Hirers will twist this crawler's camera head by hand, and its small gearbox must survive. The last gear of the roll drive therefore has to slip on its shaft when overloaded.

- Shaft: 14 mm across, with flats. The gear must turn on it freely.
- Two stainless plates of 28 mm, keyed to the shaft, squeeze the gear from both sides with about 600 N.
- Slip torque 1.5 N m, repeatable, in grease.
- Pinion: stainless, module 0.5, 20 teeth, 5.4 mm wide; its axis is 21 mm from the shaft's.
- Room: a bore of 35 mm.
- Speed about 5 rpm; dry gas.
- 120 a year.

Let the gear itself be the clutch disc: both its faces rub on the plates and no extra lining is needed. Phosphor bronze suits that, since it runs on greased stainless without seizing.

The 21 mm centres and 20-tooth pinion call for 2 × 21 / 0.5 − 20 = 64 teeth. The tip circle is 33 mm, which leaves 1 mm all round in the 35 mm bore. The roots lie at 30.75 mm, so the 28 mm plates rub on solid metal and stay off the teeth.

At slip the tooth force is 1.5 / 0.016 = 94 N. On a 5 mm face that is about 90 MPa at the root, and the pinion overlaps the face by 0.2 mm each side.

Two faces at a mean radius of about 10.6 mm need a friction of 0.12, which is usual for greased bronze. The bore is 14.04 mm, plain and without a key. The blank is turned, then hobbed straight through.

The model, in CadQuery:

```python
"""Roll gear. It is also the clutch disc, between two keyed washers.

z runs back along the shaft's axis from the nose face of the crawler's body, so the gear lies from z = 37.6 to 42.6.
"""

import math
import cadquery as cq

BEARINGS = {"6002": (15, 32, 9, 20.4), "6902": (15, 28, 7, 19.2), "6005": (25, 47, 12, 32), "6905": (25, 42, 9, 30.2), "6801": (12, 21, 5, 14.9)}  # bore, outside, width, inner ring
SLIP = 0.04
END_PLAY = 0.1  # of a pair of bearings between the shoulders of its housing
ROLL_BEARINGS = {"6005": 1, "6905": 27}  # 500 N across the bezel put 3.7 and 3.2 kN on them; their static ratings are 5.85 and 4.3 kN
SPINDLE_M = 14
ROLL_MODULE = 0.5
ROLL_TEETH = 64
ROLL_GEAR_T = 5
ROLL_WASHER_T = 1.5


def polar(r, angle):
    return r * math.cos(math.radians(angle)), r * math.sin(math.radians(angle))


def tooth_flank(module, teeth, backlash):
    """Half an involute tooth of 20 degrees, root to tip: (radius, half angle in degrees)."""
    pitch = module * teeth / 2
    base, root, tip = pitch * math.cos(math.radians(20)), pitch - 1.25 * module, pitch + module
    involute = lambda r: math.tan(a := math.acos(min(base / r, 1))) - a
    start = max(base, root)
    radii = [root] * (root < base - 0.01) + [start + (tip - start) * k / 4 for k in range(5)]
    return [(r, math.degrees((math.pi * module / 2 - backlash) / (2 * pitch) + involute(pitch) - involute(r))) for r in radii]


def spur(module, teeth):
    side = tooth_flank(module, teeth, 0.08 * module)
    tooth = [(r, -a) for r, a in side] + [(side[-1][0], 0)] + side[::-1]
    return [polar(r, a + 360 * k / teeth) for k in range(teeth) for r, a in tooth]


REAR_BEARING = ROLL_BEARINGS["6905"]
SPINDLE_STEP = REAR_BEARING + BEARINGS["6905"][2] + END_PLAY  # the clutch presses on this step, so that none of its force passes the bearings
ROLL_GEAR_IN = SPINDLE_STEP + ROLL_WASHER_T
bore = SPINDLE_M + SLIP

result = (
    cq.Workplane("XY")
    .workplane(offset=ROLL_GEAR_IN)
    .polyline(spur(ROLL_MODULE, ROLL_TEETH))
    .close()
    .moveTo(0, 0)
    .circle(bore / 2)
    .extrude(ROLL_GEAR_T)
)
```
